- Joins the upper-arm tube of a robot arm to its shoulder joint. Datum: the joint's end face, with distances outward along the tube.
- Joint side: a socket of 100 mm bore, 13 mm deep, in a branch 116 mm across. Six M4 countersunk screws come in radially, 60° apart, 6.5 mm inside the face.
- A rubber band covers the screws. It needs 15 mm of 116 mm diameter beyond the face.
- Tube side: aluminium tube whose end is turned to 91 mm outside. It begins 13 mm from the datum and is to be glued. The glue must be done by 35 mm.
- A 4 mm dowel, 24 mm from the datum and midway between two of the screws, fixes the tube's angle.
- Leads run through the middle.
- Up to 200 N m, as bending or twist.
- Outdoors. 40 a year.

Everything here is round about one axis, so it is turned from thick 6061-T6 tube, which also leaves the way open for the leads.

The spigot is 99.92 mm across, a sliding fit. Its wall is 8 mm, enough for six tapped M4 holes. At 200 N m of twist each screw carries 200/0.05/6 = 670 N. Bending is harder on them: without help from the collar's face, the outermost screw carries twice that, 1330 N. Over the 8.8 mm² of an M4 that is 150 MPa in shear, which a screw of class 8.8 bears.

A collar of 116 mm continues the joint's outside for 15 mm and gives the band its seat. From there a cone runs down to 98 mm, which leaves about 3.5 mm of wall round the tube.

The tube's socket is 91.1 mm, so the glue film is 0.05 mm, over a length of 22 mm. Under 200 N m of twist it shears at 0.7 MPa. The same moment in bending gives at most twice that, 1.4 MPa, which is still little for a structural epoxy.

The dowel hole would start on the slope of the cone, where a drill wanders. A 6 mm spot face gives it a square start.

CAD program (OpenSCAD, mm):

```openscad
// Shoulder end.

$fn = 96;

branch = 77;
branch_d = 116;
spigot = 100;
spigot_long = 13;
rim = 8;
screw_at = 6.5;
radial = 4;  // thread of the screws round the socket
count = 6;

SLIP = 0.08;
BOND = 0.1;
UPPER_TUBE = 92;
TUBE_LAP = 22;
SKIM = 0.5;  // turned off a drawn tube's wall where it is bonded
TUBE_DOWEL = 4;  // the dowel that clocks each of these seats
UPPER_SEAT = UPPER_TUBE - 2 * SKIM;
COLLAR = 15;
CONE_END = 112;
CONE_SPOT = [6, 52];  // spot face for the dowel in the shoulder's cone: its diameter, and its floor from the axis

end = CONE_END - branch;
r = (spigot - SLIP) / 2;
seat_r = (UPPER_SEAT + BOND) / 2;

// End of the upper arm's tube, in the shoulder's branch; z = 0 at the seam.
shoulder_end_outline = [
    [r - rim, -spigot_long + 0.3, 0.5],
    [r, -spigot_long + 0.3, 0.8],
    [r, 0],
    [branch_d / 2, 0, 0.5],
    [branch_d / 2, COLLAR],
    [UPPER_TUBE / 2 + 3, end],
    [seat_r, end, 0.5],
    [seat_r, end - TUBE_LAP],
    [r - rim, end - TUBE_LAP]
];

function corner(p) = [p[0], p[1]];
function toward(a, b, c) = a + c * (b - a) / norm(b - a);

// Corners [r, z] of a turned outline; a third number breaks that corner.
function chamfered(outline) =
    let (n = len(outline))
    [for (i = [0 : n - 1])
        let (p = corner(outline[i]),
             before = corner(outline[(i + n - 1) % n]),
             after = corner(outline[(i + 1) % n]))
        each len(outline[i]) > 2
            ? [toward(p, before, outline[i][2]), toward(p, after, outline[i][2])]
            : [p]];

// A hole drilled towards the axis, from x = from.
module drill(from, z, d, depth) {
    translate([from - depth, 0, z])
        rotate([0, 90, 0])
            cylinder(d = d, h = depth + 0.5);
}

module spigot_holes() {
    for (k = [0 : count - 1])
        rotate([0, 0, (k + 0.5) * 360 / count])
            drill(spigot / 2, -screw_at, radial, rim + 2);
}

// Across a bonded seat; the dowel is tight in the outer piece.
module dowel_hole() {
    z = end - TUBE_LAP / 2;
    drill(CONE_SPOT[1], z, TUBE_DOWEL - 0.03, 10);
    // Spot face, where the drill starts square
    translate([CONE_SPOT[1], 0, z])
        rotate([0, 90, 0])
            cylinder(d = CONE_SPOT[0], h = CONE_SPOT[0]);
}

difference() {
    rotate_extrude($fn = 360)
        polygon(chamfered(shoulder_end_outline));
    spigot_holes();
    dowel_hole();
}
```
